Under a toy biplane, two upright brackets carry the main axle. They should also line up the fuselage, the lower wing and the battery holder stacked above, since pupils have no jigs.

Datum: axle centre; x aft, z up, mm.
- Axle 4.0 in diameter, free to turn.
- Fuselage underside at z = 18. Fuselage and lower wing together are 5 thick, with a slot through both from x = -2.6 to 9.6, 2.7 wide.
- The holder stands on top, from z = 23. Its floor is 1 thick, with a round hole of 3.5 at x = 8.5. It must sit flat on the wing.
- The floor is at z = -14, and a wheel turns 0.3 outside the bracket's outer face.
- Load: up to 24 N upward from the axle on one bracket.
- 2,000 a year; the sheets above may come slightly thin.

One plate can do all the lining up if its top edge has two steps. The first is a tab 12.0 mm long and 4.5 mm high. It passes through the fuselage into the wing but ends 0.5 mm short of the top, so it does not lift the holder when the sheets are thin. From its rear end rises a peg of 2 x 2.5 mm. Its diagonal is 3.2 mm, which enters the 3.5 mm hole.

Laser-cut MDF of 2.5 mm suits the slot and leaves the wheel's gap alone. The axle hole is 4.4 mm, so the dowel turns dry.

The plate is 16.5 mm wide, so it ends 8.25 mm behind the axle, while the tab runs to 9.5. A sloping shoulder at the rear carries the tab's end and bears on the fuselage. The foot goes 6.5 mm below the axle, well clear of the floor, with corners rounded to 7 mm.

The model, in OpenSCAD:

```openscad
// Gear bracket, drawn lying flat: x runs aft from the axle's centre, y up from the fuselage's underside (the axle is at y = -18), z through the plate.

$fn = 96;

T = 2.5;                     // every plate; the slots follow it when a batch measures otherwise
PLAY = 0.2;                  // glue gap of tabs: twice the laser's scatter
LEAD_IN = 0.4;               // chamfer on tabs
SLOT_L = 12.2;               // in the fuselage and the lower wing
DOWEL = 4;                   // stock beech dowel
RUNNING_PLAY = 0.4;
BRIDGE_W = 0.6;
STUB = 0.2;
DECK = 34.5;                 // top of the fuselage
AXLE_X = 42;
WHEEL_D = 28;
BRACKET_W = 16.5;
BRACKET_FOOT = 6.5;
BRACKET_R = 7;
BRACKET_TAB = 2 * T - 0.5;   // stays below the holder on a thin sheet
HOLDER_X = 50.5;
PEG_W = 2;
BELLY_Z = DECK - T;
AXLE_Z = WHEEL_D / 2;
BRACKET_TAB_X = HOLDER_X + PEG_W / 2 - (SLOT_L - PLAY) / 2;  // its rear end carries the peg

half = BRACKET_W / 2;
drop = BELLY_Z - AXLE_Z;
tab_x = BRACKET_TAB_X - AXLE_X;

// The tab for a slot of that length, with lead-ins, standing up from the edge at y = 0.
module tab(slot, length) {
    half = (slot - PLAY) / 2;
    polygon([
        [half, -1], [half, length - LEAD_IN], [half - LEAD_IN, length],
        [-half + LEAD_IN, length], [-half, length - LEAD_IN], [-half, -1]
    ]);
}

// The plate with its lower corners rounded.
module plate() {
    hull() {
        translate([-half, -T])
            square([BRACKET_W, T]);
        for (x = [-1, 1])
            translate([x * (half - BRACKET_R), -drop - BRACKET_FOOT + BRACKET_R])
                circle(BRACKET_R);
    }
}

module side() {
    difference() {
        union() {
            plate();
            polygon([[half, 0], [half, -drop / 2], [tab_x + half, -T], [tab_x + half, 0]]);  // rear shoulder
            for (p = [[-half, -T], [half, -drop * 3 / 4]])
                translate(p)
                    square([2 * STUB, BRIDGE_W], center = true);
            translate([tab_x, 0])  // through the fuselage into the lower wing
                tab(SLOT_L, BRACKET_TAB);
            translate([HOLDER_X - AXLE_X, 0])  // on through the holder's floor
                tab(PEG_W + PLAY, 3 * T);
        }
        translate([0, -drop])
            circle((DOWEL + RUNNING_PLAY) / 2);
    }
}

linear_extrude(height = T)
    side();
```
